We need the top shell of a radio-controlled bait boat, 300 a year. It closes the hull against rain and waves, and carries the boat by its handle: 150 N.

Datum: centreline, a line 5.5 mm astern of the hull, top of the hull's edge. Sizes in mm.
- Hull edge, half outline (x, y): 158, 5.5; 160, 230; 145, 477; 86, 632; 0, 775, with a rounded nose.
- A tipping bait tray turns on a 6 mm cross rod at y 22.5, 33 up. Its tub is 190 wide at the top, reaches y 204, and its floor starts just below the rod's axis. The rod's drive hangs inside the boat, to port. The rod turns in an 11 mm bush on that side and in a bearing block to starboard. It goes in by a 7.5 mm hole in the boat's port side, which a plug closes.
- A battery, 66 x 108, centred at y 376, is lifted out from above through a covered opening.
- Handle: two M4 screws at x ±64, y 269.
- Two 16 mm switches at x ±86, y 266; a 6.35 mm aerial socket at x 136, y 263.
- Two stern lamps (8 mm) and three headlamps (6 mm).
- A 2 mm pin for the fishing line stands on a boss at y 197, 64 up, and leans 13° aft. The tub's front is hollowed to clear the boss.
- The hatch is held shut by an M3 screw at y 309.

One large watertight shell at 300 a year suits vacuum forming in ABS. The 3 mm sheet thins to 1.9 mm, so stiffness comes from steps and shoulders. Every wall has draft, 10° at the sides and 5° in the tray's well, so that it leaves the tool.

A flange lies on the hull's edge and a lip hangs 12 mm down outside it. The lip centres the hull and leaves a gap for sealant. The shoulders rise about 70 mm above the flange, to house the rod and its drive beside the well. The well is 187 mm wide near the rod, which leaves the tub over 4 mm a side there.

The hatchway narrows forward, from about 147 to 50 mm over 184 mm. At the battery's front corners it still leaves about 10 mm a side. A coaming 6.4 mm high round it keeps deck water out and gives a seal its seat. The hatchway is routed after forming, and the holes are drilled in a jig.

CAD program (CadQuery, mm):

```python
"""Deck. x and y are the brief's; the top of the hull's edge lies at z 110."""

from math import atan2, cos, degrees, radians, sin, tan
import cadquery as cq

M3_CLEAR = 3.4
M4_CLEAR = 4.5
SLIP = 0.2  # play of a bonded seat in plastic
DECK_WALL = 1.9
LIP_PLAN = [(163.5, 0, 11), (165.5, 230, 2200), (150.5, 478, 480), (91, 634, 600), (0, 786, 36)]
LIP_Z, FLARE_Z, FLANGE_Z = 100, 103, 112
LIP_IN, SIDE_IN, STERN_IN, FLARE_DRAFT = 2.6, 11.5, 9, 30
SIDE_DRAFT, STERN_DRAFT, STEP_DRAFT, WELL_DRAFT = 10, 4.5, 14, 5
EDGE_R, COVE_R, BLEND_R, CORNER_R = 4, 2, 1.5, 7
KNEE_Y, KNEE_Z, FORE_FALL = 282, 182, 6.6  # where the level after deck meets the falling foredeck
NOSE_Y, NOSE_FALL = 530, 9  # ahead of the hatch it falls faster
SHOULDER_TOP, SHOULDER_CREASE = (41, 179), (11, 151)
LEDGE_SIDE = [(800, 114, 0), (360, 138, 1500), (143, 134, 10), (50, 190, 0)]
STEP_LEVEL = 160  # the height at which the steps' outlines are given
TOP_STEP_PLAN = [(220, 14, 0), (113.5, 123, 8), (107, 436, 7), (44, 507, 12), (13, 692, 9)]
MID_STEP_PLAN = [(127, 84, 0), (115, 466, 7), (60, 546, 12), (18, 702, 14)]
MID_STEP_SIDE = [(760, 117, 0), (310, 162, 900), (40, 159, 0)]
WELL_HALF, WELL_LEVEL, WELL_FRONT = 93.5, 140, 205
WELL_SIDE = [(230, 162, 0), (52, 141, 120), (-10, 116, 0)]
GROOVE_HALF, GROOVE_END, GROOVE_DEPTH = 6, 140, 8
PIN_BOSS_HALF, PIN_BOSS_Y, PIN_BOSS_Z = 5.5, 193, 174
HOOD_R, HOOD_X, HOOD_Y, HOOD_Z = 8.5, 77, 485, 154
NOSE_HOOD_Y, NOSE_HOOD_Z = 624, 145
PAD_HEIGHT = 3
SPINE_PAD_PLAN = [(11, 540, 5), (25, 594, 10), (11, 676, 5)]
DIMPLE_X, DIMPLE_Y, DIMPLE_D, DIMPLE_DEPTH, DIMPLE_DRAFT = 121, 31, 21, 1.2, 59
COAMING_IN, COAMING_Z = 4.5, 6.4
OPENING_IN, OPENING_AFT, OPENING_R = 17, 33, 8
ROD_Y = 22.5
ROD_Z = 143.2
LINE_PIN_D = 2
LINE_PIN_Y = 197
LINE_PIN_LEAN = 13
HATCH_PLAN = [(98, 6, 0), (38, 234, 0)]
KNOB_Y = 26
HANDLE_Y = 269
HANDLE_CENTRES = 128
SWITCH_X = 86
SWITCH_Y = 266
SWITCH_D = 16
STERN_LAMP_D = 8
LAMP_D, LAMP_RISE, LAMP_UP = 6, 5, 1.5
ANTENNA_X = 136
ANTENNA_Y = 263
SMA_HOLE = 6.5
BUSH_X = 93
BUSH_D = 11
BLOCK_BORE = 6.3
ACCESS_D = 7.5


def slope(angle):
    return tan(radians(angle))


def rise(a, b):
    """The angle of a line in a side view."""
    return degrees(atan2(b[1] - a[1], b[0] - a[0]))


def fore_z(y):
    return KNEE_Z - (min(y, NOSE_Y) - KNEE_Y) * slope(FORE_FALL) - max(y - NOSE_Y, 0) * slope(NOSE_FALL)


def both_sides(half):
    """A whole outline, anticlockwise, from its starboard half."""
    return half + [(-x, y, r) for x, y, r in reversed(half) if x]


def moved_in(corners, insets):
    """The corner points of a polygon whose sides are moved in, each by its inset."""
    points = [cq.Vector(u, v, 0) for u, v, _ in corners]
    ways = [(b - a).normalized() for a, b in zip(points, points[1:] + points[:1])]
    return [p + (ways[k] * insets[k - 1] - ways[k - 1] * insets[k]) / ways[k - 1].cross(ways[k]).z for k, p in enumerate(points)]


def corner_runs(points, corners, shrink):
    """For each corner the point itself, or the start, middle and end of its arc. Outside radii lose shrink, inside radii gain it."""
    runs = []
    for k, (point, (_, _, r)) in enumerate(zip(points, corners)):
        before, after = (point - points[k - 1]).normalized(), (points[(k + 1) % len(points)] - point).normalized()
        if r:
            radius, half = r - shrink * (1 if before.cross(after).z > 0 else -1), before.getAngle(after) / 2
            reach = radius * tan(half)
            middle = point + (after - before).normalized() * (radius * (1 / cos(half) - 1))
            runs.append([point - before * reach, middle, point + after * reach])
        else:
            runs.append([point])
    return runs


def ring(runs):
    edges = []
    for k, run in enumerate(runs):
        edges.append(cq.Edge.makeLine(runs[k - 1][-1], run[0]))
        if len(run) > 1:
            edges.append(cq.Edge.makeThreePointArc(*run))
    return cq.Wire.assembleEdges(edges)


def outline(corners, inset=0.0):
    """The wire along the anticlockwise polygon (u, v, radius), its sides moved in by inset and its corners rounded."""
    return ring(corner_runs(moved_in(corners, [inset] * len(corners)), corners, inset))


def on_slope(x, y, a, b):
    """A place on the face whose side view runs from a forward to b."""
    return cq.Location((x, y, a[1] + (y - a[0]) * slope(rise(a, b))), (rise(a, b), 0, 0))


def on_wall(side, run, y, z, level, inset, draft):
    """A place on a straight run of the side, z pointing out."""
    a, b = (cq.Vector(side * x, v, 0) for x, v, _ in LIP_PLAN[run:run + 2])
    out = (b - a).cross(cq.Vector(0, 0, side)).normalized()
    spot = a + (b - a) * ((y - a.y) / (b.y - a.y)) - out * (inset + (z - level) * slope(draft)) + cq.Vector(0, 0, z)
    return cq.Location(cq.Plane(spot, b - a, out + cq.Vector(0, 0, slope(draft))))


SIDES = (1, -1)
FOREDECK = cq.Location((0, KNEE_Y, KNEE_Z), (-FORE_FALL, 0, 0))
NOSE = cq.Location((0, NOSE_Y, fore_z(NOSE_Y)), (-NOSE_FALL, 0, 0))
HANDLE_PLACE = on_slope(0, HANDLE_Y, SHOULDER_TOP, (KNEE_Y, KNEE_Z))
HANDLE_FEET = [HANDLE_PLACE * cq.Location((side * HANDLE_CENTRES / 2, 0, 0)) for side in SIDES]
SWITCHES = [on_slope(side * SWITCH_X, SWITCH_Y, SHOULDER_TOP, (KNEE_Y, KNEE_Z)) for side in SIDES]
DIMPLES = [on_slope(side * DIMPLE_X, DIMPLE_Y, SHOULDER_CREASE, SHOULDER_TOP) * cq.Location((0, 0, -DIMPLE_DEPTH)) for side in SIDES]
HEADLAMPS = [cq.Location(at, (LAMP_RISE - 90, 0, 0)) * cq.Location((0, -LAMP_UP, 0))
             for at in ((HOOD_X, HOOD_Y, HOOD_Z), (-HOOD_X, HOOD_Y, HOOD_Z), (0, NOSE_HOOD_Y, NOSE_HOOD_Z))]
ANTENNA = on_slope(ANTENNA_X, ANTENNA_Y, LEDGE_SIDE[2], LEDGE_SIDE[1])
ACCESS = on_wall(-1, 0, ROD_Y, ROD_Z, FLANGE_Z, SIDE_IN, SIDE_DRAFT)
LINE_PIN = cq.Location((0, LINE_PIN_Y, PIN_BOSS_Z), (LINE_PIN_LEAN, 0, 0))
CATCH = FOREDECK * cq.Location((0, KNOB_Y, COAMING_Z))
BUSHES = [cq.Location((side * BUSH_X, ROD_Y, ROD_Z), (0, side * 90, 0)) for side in SIDES]
DECK_HOLES = ([(place, d + SLIP) for place, d in zip(BUSHES, (BLOCK_BORE, BUSH_D))] + [(place, STERN_LAMP_D + 0.1) for place in DIMPLES]
              + [(place, LAMP_D + 0.1) for place in HEADLAMPS] + [(place, SWITCH_D + 0.2) for place in SWITCHES] + [(place, M4_CLEAR) for place in HANDLE_FEET]
              + [(ANTENNA, SMA_HOLE), (ACCESS, ACCESS_D), (LINE_PIN, LINE_PIN_D + 0.1), (CATCH, M3_CLEAR)])
HOLE_REACH = 4


def round_face(arc, way):
    """The face that an arc sweeps along a straight way."""
    segment = cq.Wire.assembleEdges([cq.Edge.makeThreePointArc(*arc), cq.Edge.makeLine(arc[-1], arc[0])])
    return cq.Workplane(obj=cq.Solid.extrudeLinear(segment, [], way)).faces("not %PLANE").val()


def drafted(corners, level, low, high, draft, inset=0.0, t=0.0):
    """A prism from low to high through corners at level, inset there and leaning in by draft (one size, or one for each side). t moves its walls in."""
    drafts, insets = (v if isinstance(v, list) else [v] * len(corners) for v in (draft, inset))
    foot, top = (corner_runs([p + cq.Vector(0, 0, z) for p in moved_in(corners, [i + t / cos(radians(a)) + (z - level) * slope(a) for i, a in zip(insets, drafts)])], corners, t) for z in (low, high))
    flats = [cq.Face.makeFromWires(cq.Wire.makePolygon([foot[k - 1][-1], foot[k][0], top[k][0], top[k - 1][-1]], close=True)) for k in range(len(corners))]
    rounds = [round_face(a, b[0] - a[0]) for a, b in zip(foot, top) if len(a) > 1]
    ends = [cq.Face.makeFromWires(ring(foot)), cq.Face.makeFromWires(ring(top))]
    return cq.Workplane(obj=cq.Solid.makeSolid(cq.Shell.makeShell(ends + flats + rounds)))


def under(side, inset=0.0, half=250):
    """All that lies below a side view."""
    corners = [(side[-1][0] - 1, side[-1][1] - 300, 0), (side[0][0] + 1, side[0][1] - 300, 0), *side]
    profile = outline(corners, inset).moved(cq.Location(cq.Plane.named("YZ", (-half, 0, 0))))
    return cq.Workplane(obj=cq.Solid.extrudeLinear(profile, [], cq.Vector(2 * half, 0, 0)))


def creases(solid, where, outside=True):
    """The sharp edges of a solid whose middle meets the condition: its ridges, or its valleys."""
    found = []
    faces_at = {}
    for face in solid.Faces():
        for edge in face.Edges():
            faces_at.setdefault(edge.hashCode(), (edge, []))[1].append(face)
    for edge, faces in faces_at.values():
        if len(faces) != 2:
            continue
        spot = edge.positionAt(0.5)
        if not where(spot):
            continue
        faces.sort(key=lambda face: face.geomType() != "PLANE")
        first, second = (face.normalAt(spot).normalized() for face in faces)
        if first.getAngle(second) > radians(7):
            # at a ridge the first face lies behind the second, in a valley before it
            behind = spot - (second - first * first.dot(second)).normalized() * 0.05
            ridge = cq.Vertex.makeVertex(*behind.toTuple()).distance(faces[0]) < 0.025
            if ridge == outside:
                found.append(edge)
    return found


def soften(body, radius, where=lambda spot: True, outside=True):
    """Rounds the ridges, or the valleys, whose middle meets the condition."""
    solid = body.val()
    return cq.Workplane(obj=solid.fillet(radius, creases(solid, where, outside))).solids()


def placed(body, place):
    return cq.Workplane(obj=body.val().moved(place))


def drills(holes, reach=HOLE_REACH):
    """The cylinders that cut holes through a wall."""
    return cq.Compound.makeCompound([cq.Solid.makeCylinder(d / 2, 2 * reach, cq.Vector(0, 0, -reach)).moved(place) for place, d in holes])


def hatch_outline(radius):
    return both_sides([(x, y, radius) for x, y, _ in HATCH_PLAN])


def hood(x, y, z, length, fall, t):
    """A headlamp's hood: a round-backed ridge that runs aft into the deck from a front face at y."""
    r, lean, depth = HOOD_R - t, radians(8), 20
    foot = r / cos(lean) + depth * tan(lean)
    ridge = (
        cq.Workplane("XZ", origin=(0, 8, 0))
        .moveTo(r * cos(lean), r * sin(lean))
        .threePointArc((0, r), (-r * cos(lean), r * sin(lean)))
        .lineTo(-foot, -depth)
        .lineTo(foot, -depth)
        .close()
        .extrude(length + 8)
    )
    tilt = radians(LAMP_RISE + fall)
    face = cq.Plane((0, -t * cos(tilt), -t * sin(tilt)), (1, 0, 0), (0, cos(tilt), sin(tilt)))
    ridge = ridge.cut(cq.Workplane(face).rect(100, 100).extrude(50))
    ridge = soften(ridge, 3 - t, lambda p: p.y > -8 and p.z > 1 - depth)
    return placed(ridge, cq.Location((x, y, z), (-fall, 0, 0)))


def well_z(y):
    """The height of the well's floor, on its straight runs."""
    (y0, z0, _), (y1, z1, _) = WELL_SIDE[:2] if y > WELL_SIDE[1][0] else WELL_SIDE[1:]
    return z0 + (z1 - z0) * (y - y0) / (y1 - y0)


def deck_lip(t):
    """The flange and the lip that hangs from it, as one slab."""
    corners = [(x, y, r - LIP_IN) for x, y, r in both_sides(LIP_PLAN)]
    return soften(drafted(corners, FLANGE_Z - t, FLARE_Z - 2, FLANGE_Z - t, WELL_DRAFT, LIP_IN, t), 3.5 - t, lambda p: p.z > FLANGE_Z - t - 1)


def deck_body(t=0.0):
    """The deck as one solid, its skin moved in by t: 0 is the outside, the wall thickness is the forming tool."""
    plan, edge, cove = both_sides(LIP_PLAN), EDGE_R - t, COVE_R + t
    sides = len(plan) - 1
    # Shoulders and top step, with the side ledges and the tray well cut out of them
    walls = [(x, y, max(r - SIDE_IN, CORNER_R)) for x, y, r in plan]
    block = drafted(walls, FLANGE_Z, FLANGE_Z - 6, 190, [SIDE_DRAFT] * sides + [STERN_DRAFT], [SIDE_IN] * sides + [STERN_IN], t)
    facet_end = tuple(2 * b - a for a, b in zip(SHOULDER_TOP, SHOULDER_CREASE))
    block = block.intersect(under([(830, fore_z(704), 0), (704, fore_z(704), 0), (NOSE_Y, fore_z(NOSE_Y), 100), (KNEE_Y, KNEE_Z, 60), (*SHOULDER_TOP, 14), (*facet_end, 0)], t))
    recess = (
        cq.Workplane(origin=(-190, 64, 105))
        .box(380, 730, 90, centered=False)
        .cut(under(LEDGE_SIDE, t))
        .cut(drafted(both_sides(TOP_STEP_PLAN), STEP_LEVEL, 104, 185, STEP_DRAFT, t=t))
    )
    block = soften(block.cut(recess), edge, lambda p: p.z > FLANGE_Z)
    well = drafted(both_sides([(WELL_HALF, -30, 0), (WELL_HALF, WELL_FRONT, CORNER_R)]), WELL_LEVEL, 105, 195, -WELL_DRAFT, t=-t).cut(under(WELL_SIDE, t))
    block = block.cut(soften(well, cove, lambda p: p.y > -10 and p.z < 170))
    block = soften(block, edge - 0.5, lambda p: p.z > FLANGE_Z and abs(p.x) < WELL_HALF + 6 and p.y < WELL_FRONT + 6)
    groove = drafted(both_sides([(GROOVE_HALF, -30, 0), (GROOVE_HALF, GROOVE_END, 4)]), 130, 108, 170, -WELL_DRAFT, t=-t).cut(under(WELL_SIDE, t + GROOVE_DEPTH))
    block = soften(block.cut(groove), 3 - t, lambda p: p.z > FLANGE_Z and abs(p.x) < 20 and p.y < GROOVE_END + 10 and p.z > well_z(p.y) - t - GROOVE_DEPTH + 2)
    floor_r = DIMPLE_D / 2 - DIMPLE_DEPTH * slope(DIMPLE_DRAFT) + t * slope(45 - DIMPLE_DRAFT / 2)
    dimple = cq.Solid.makeCone(floor_r, floor_r + 2 * slope(DIMPLE_DRAFT), 2, cq.Vector(0, 0, -t))
    block = block.cut(cq.Compound.makeCompound([dimple.moved(place) for place in DIMPLES]))
    # Flange, lip and its flared edge
    flare = drafted(plan, LIP_Z, LIP_Z - bool(t), FLARE_Z + 3, FLARE_DRAFT, t=t)
    block = soften(block.union(deck_lip(t)), cove, lambda p: abs(p.z - FLANGE_Z + t) < 0.01, outside=False).union(flare)
    # Middle step, spine pad, lamp hoods and the line pin's boss, each blended into what it stands on, and the hatch coaming
    step = drafted(both_sides(MID_STEP_PLAN), STEP_LEVEL, 110, 168, STEP_DRAFT, t=t).intersect(under(MID_STEP_SIDE, t))
    step = soften(step, 3.2 - t, lambda p: p.z > 115 and p.y > 120)
    block = block.union(step.cut(cq.Workplane(origin=(-100, 70, 100)).box(200, 150, 90, centered=False)))
    pad = soften(drafted(both_sides([(x, y - NOSE_Y, r) for x, y, r in SPINE_PAD_PLAN]), 0, -5, PAD_HEIGHT - t, 20, t=t), 3 - t, lambda p: p.z > 0)
    coaming = soften(drafted(hatch_outline(9), 0, -5, COAMING_Z - t, STEP_DRAFT, COAMING_IN, t), 3 - t, lambda p: p.z > 2)
    boss = drafted(both_sides([(PIN_BOSS_HALF, PIN_BOSS_Y, 3.5), (PIN_BOSS_HALF, 225, 0)]), PIN_BOSS_Z, 150, PIN_BOSS_Z - t, WELL_DRAFT, t=t)
    boss = soften(boss, 3 - t, lambda p: p.z > PIN_BOSS_Z - t - 1 and p.y < 215)
    block = block.union(placed(pad, NOSE).add(boss))
    hoods = hood(0, NOSE_HOOD_Y, NOSE_HOOD_Z, 75, -1, t)
    for side in SIDES:
        hoods = hoods.add(hood(side * HOOD_X, HOOD_Y, HOOD_Z, 60, 0, t))
    block = block.union(hoods)
    block = soften(block, BLEND_R + t, lambda p: p.z > FLANGE_Z and p.y > (80 if abs(p.x) > WELL_HALF else GROOVE_END + 5), outside=False)
    return block.union(placed(coaming, FOREDECK))


def opening_plan():
    """The hatchway seen from above."""
    corners = hatch_outline(OPENING_R)
    points = moved_in(corners, [OPENING_IN] * 3 + [OPENING_AFT - HATCH_PLAN[0][1]])
    return [(*(FOREDECK * cq.Location((p.x, p.y, COAMING_Z))).toTuple()[0][:2], OPENING_R) for p in points]


opening = cq.Solid.extrudeLinear(outline(opening_plan()).moved(cq.Location((0, 0, FLANGE_Z))), [], cq.Vector(0, 0, KNEE_Z))

result = (
    deck_body()
    .cut(deck_body(DECK_WALL), clean=False)
    .cut(opening, clean=False)
    .cut(drills(DECK_HOLES))
)
```
